Front shell for a small video camera on a gallery robot; a single piece is wanted.

- Datum: middle of the camera's rear lower edge; x sideways, y rearward, z up, in mm.
- Camera board: 32 wide, from z 12 to 55, its rear face at y -15 and 1.6 thick. Two 2.2 mm screws from behind at (±13, 35).
- Lens: 14.4 across, centred at z 45, reaching forward to y -35.5.
- A back shell meets it at y -8, 43 wide and 64 high with 5 mm corners. Its four 2.2 mm screws are at (±16.5, 5) and (±16.5, 59), and its lip enters by 1 mm, 2.3 in from the outside, cut away 7.6 across round each of those screws. It has the other half of an upright vent slot, 9 x 2.5, centred on the seam at z 30 on the +x side and cut through the lip too.
- Glued to the front: a metal plate 38 wide, from z 20 to 58, and a 19 mm ring, 1.5 thick, round the lens.
- Microphone opening at (13, 46).
- Sand dust, light knocks, 0.6 W of heat.

The shell must hold the board so that its lens sits true in the opening, and protect that lens, which stands far forward. As only one is needed, I print it in PA12 powder, posts and barrel included.

It is a box with 2 mm walls, 17 mm deep from the seam to a front face at y -25. From there a barrel, 19 mm across, runs 10 mm forward. Its 15 mm bore clears the lens by 0.3 mm all round and leaves a 2 mm wall, which gives the metal ring a seat. The lens stands 0.5 mm proud of the barrel, and the 1.5 mm ring reaches 1 mm past it, so the lens is guarded only once the ring is on.

Two 5 mm posts end at y -16.6, where the board's front face lies. Four 7 mm posts in the corners take the back's screws in 1.7 mm pilot holes, 9 mm deep.

The front edges are rounded by only 2 mm, so the 38 mm plate lies on flat ground. Half of a vent slot is cut into one side at the seam. A shallow groove crosses the same side.

The model, in build123d:

```python
"""Camera case."""

from build123d import *

CUT = Mode.SUBTRACT
SIDES = (1, -1)  # left (+x), right
PILOT_22 = 1.7
BOARD_T = 1.6
CAMERA_W, CAMERA_D, CAMERA_H, CAMERA_WALL, CAMERA_CORNER = 43, 25, 64, 2, 5
LENS_Z = 45
BARREL_D = 19
BARREL_L = 10
BARREL_BORE = 15
MIC_AT = (13, 46)
SEAM_Y = -8
SEAM_W = 0.8
HATCH_Z = 40
VENT = (9, 2.5)
VENT_Z = 30
BACK_SCREWS = [(s * 16.5, z) for s in SIDES for z in (5, CAMERA_H - 5)]
MODULE_SCREWS = [(s * 13, LENS_Z - 10) for s in SIDES]
MODULE_Y = -15


def block(x0, x1, y0, y1, z0, z1, mode=Mode.ADD):
    with Locations(((x0 + x1) / 2, (y0 + y1) / 2, (z0 + z1) / 2)):
        Box(abs(x1 - x0), abs(y1 - y0), abs(z1 - z0), mode=mode)


def rods(points, d, start, end, mode=Mode.ADD, along="z"):
    """Cylinders along an axis; the points give the other two coordinates, in the order x, y, z."""
    k, turn = {"x": (0, (0, 90, 0)), "y": (1, (90, 0, 0)), "z": (2, (0, 0, 0))}[along]
    with Locations(*[(*p[:k], (start + end) / 2, *p[k:]) for p in points]):
        Cylinder(d / 2, abs(end - start), rotation=turn, mode=mode)


def camera_outline(y, inset=0):
    with BuildSketch(Plane.XZ.offset(-y)) as outline:
        with Locations((0, CAMERA_H / 2)):
            RectangleRounded(CAMERA_W - 2 * inset, CAMERA_H - 2 * inset, CAMERA_CORNER - inset)
    return outline.sketch


def camera_vent():
    """The slot in the camera's side, which lies on the seam."""
    with BuildSketch(Plane.YZ.offset(CAMERA_W / 2)) as slot:
        with Locations((SEAM_Y, VENT_Z)):
            SlotOverall(*VENT, rotation=90)
    return slot.sketch


front, back, side = -CAMERA_D, SEAM_Y, CAMERA_W / 2
with BuildPart() as case:
    extrude(camera_outline(back), back - front)
    fillet(case.edges().group_by(Axis.Y)[0], 2)
    chamfer(case.edges().group_by(Axis.Y)[-1], SEAM_W / 2)
    extrude(camera_outline(back, CAMERA_WALL), back - front - CAMERA_WALL, mode=CUT)
    rods([(0, LENS_Z)], BARREL_D, front - BARREL_L, front, along="y")
    rods([(0, LENS_Z)], BARREL_BORE, front - BARREL_L, back, CUT, "y")
    rods(BACK_SCREWS, 7, front + CAMERA_WALL, back, along="y")
    rods(BACK_SCREWS, PILOT_22, back - 9, back, CUT, "y")
    rods(MODULE_SCREWS, 5, front + CAMERA_WALL, MODULE_Y - BOARD_T, along="y")
    rods(MODULE_SCREWS, PILOT_22, front + CAMERA_WALL, MODULE_Y, CUT, "y")
    rods([MIC_AT], 2, front, front + CAMERA_WALL, CUT, "y")
    extrude(camera_vent(), -CAMERA_WALL, mode=CUT)
    block(side - SEAM_W / 2, side, front + 2, back, HATCH_Z - SEAM_W / 2, HATCH_Z + SEAM_W / 2, CUT)

result = case.part
```
